An angle sensor must follow the swivelling drive of a bed towing robot, one turn for one turn, with less than 1° of lost motion. Design the gear on the swivel pin. The pin is Ø24.96 mm there. Measured up from the retaining ring's top face, the free length is 17 mm; above that the end of a screw stands out. The sensor's gear is fixed: module 1, 20° involute, 44 teeth thinned by 0.1 mm, 6 mm wide, its teeth 8.8 to 14.8 mm above the ring, its axis 44 mm from the pin's. The gear must be set to any angle on the pin during assembly and then stay there. It turns slowly, either way without end, and drives nothing but the sensor, under 0.1 N m. No grease, as lint gathers there. One per machine, 100 machines a year.

One-to-one at 44 mm centres fixes the teeth: module 1, 44 of them, 46 mm over the tips. I thin them by 0.1 mm too. Together the pair has 0.2 mm of play on a 22 mm radius, or 0.5°, within the 1° allowed.

The load is tiny, so free-cutting brass C360 will do; it turns and hobs easily and runs dry. The teeth are 6 mm wide, like their partner's.

To hold at any angle, the gear slides on a plain 25 mm bore and is fixed by an M4 set screw. The screw needs a place outside the teeth, so a hub 8 mm high sits beside them. Its diameter of 36 mm gives 5.5 mm of wall for the thread. It is also smaller than the 41.5 mm root circle, so the hob runs out freely. Total height is 14 mm of the 17 available.

The part in CadQuery (millimetres):

```python
"""Kingpin gear, drawn upside down: z = 0 is the teeth's upper face, 14.8 above the retaining ring, and z runs down toward the ring, so on the pin the hub lies under the teeth."""

from math import acos, cos, pi, radians, sin, tan
import cadquery as cq

SWIVEL_BEARING = (25, 47, 12, 32)
MODULE, BACKLASH, HUB_H = 1, 0.1, 8
STEER_TEETH = 44
STEER_FACE = 6
HUB = 36
SET_SCREW = 4
EDGE = 0.3


def tooth_ring(teeth):
    """The outline of an involute spur gear, 20 degrees, with a tooth on the x axis."""
    pitch_r = MODULE * teeth / 2
    base_r, root_r, tip_r = pitch_r * cos(radians(20)), pitch_r - 1.25 * MODULE, pitch_r + MODULE
    involute = lambda r: tan(acos(min(base_r / r, 1))) - acos(min(base_r / r, 1))
    half = lambda r: (pi * MODULE / 2 - BACKLASH) / (2 * pitch_r) + involute(pitch_r) - involute(r)
    spot = lambda r, angle: (r * cos(angle), r * sin(angle))
    ring = cq.Workplane("XY")
    for k in range(teeth):
        middle = 2 * pi * k / teeth
        rising, falling = ([spot(r, middle + s * half(r)) for r in (root_r, pitch_r, tip_r)] for s in (-1, 1))
        ring = ring.lineTo(*rising[0]) if k else ring.moveTo(*rising[0])
        ring = ring.threePointArc(*rising[1:]).lineTo(*falling[2]).threePointArc(falling[1], falling[0])
    return ring.close()


top = STEER_FACE + HUB_H
tip_r, hub_r, bore_r = MODULE * (STEER_TEETH + 2) / 2, HUB / 2, SWIVEL_BEARING[0] / 2

# The half section (r, z) of the turned blank, with its edges chamfered
blank = (
    cq.Workplane("XZ")
    .polyline([
        (bore_r + EDGE, 0),
        (tip_r - EDGE, 0),
        (tip_r, EDGE),
        (tip_r, STEER_FACE - EDGE),
        (tip_r - EDGE, STEER_FACE),
        (hub_r, STEER_FACE),
        (hub_r, top - EDGE),
        (hub_r - EDGE, top),
        (bore_r + EDGE, top),
        (bore_r, top - EDGE),
        (bore_r, EDGE),
    ])
    .close()
    .revolve(360, (0, 0), (0, 1))
)

hub = cq.Workplane("XY", origin=(0, 0, STEER_FACE)).circle(hub_r).extrude(HUB_H)

# The set screw's hole, along x through one side of the hub
set_screw = (
    cq.Workplane("YZ", origin=(hub_r, 0, STEER_FACE + HUB_H / 2))
    .circle(SET_SCREW / 2)
    .extrude(-(hub_r - bore_r + 1.2))
)

result = tooth_ring(STEER_TEETH).extrude(STEER_FACE).union(hub).intersect(blank).cut(set_screw)
```
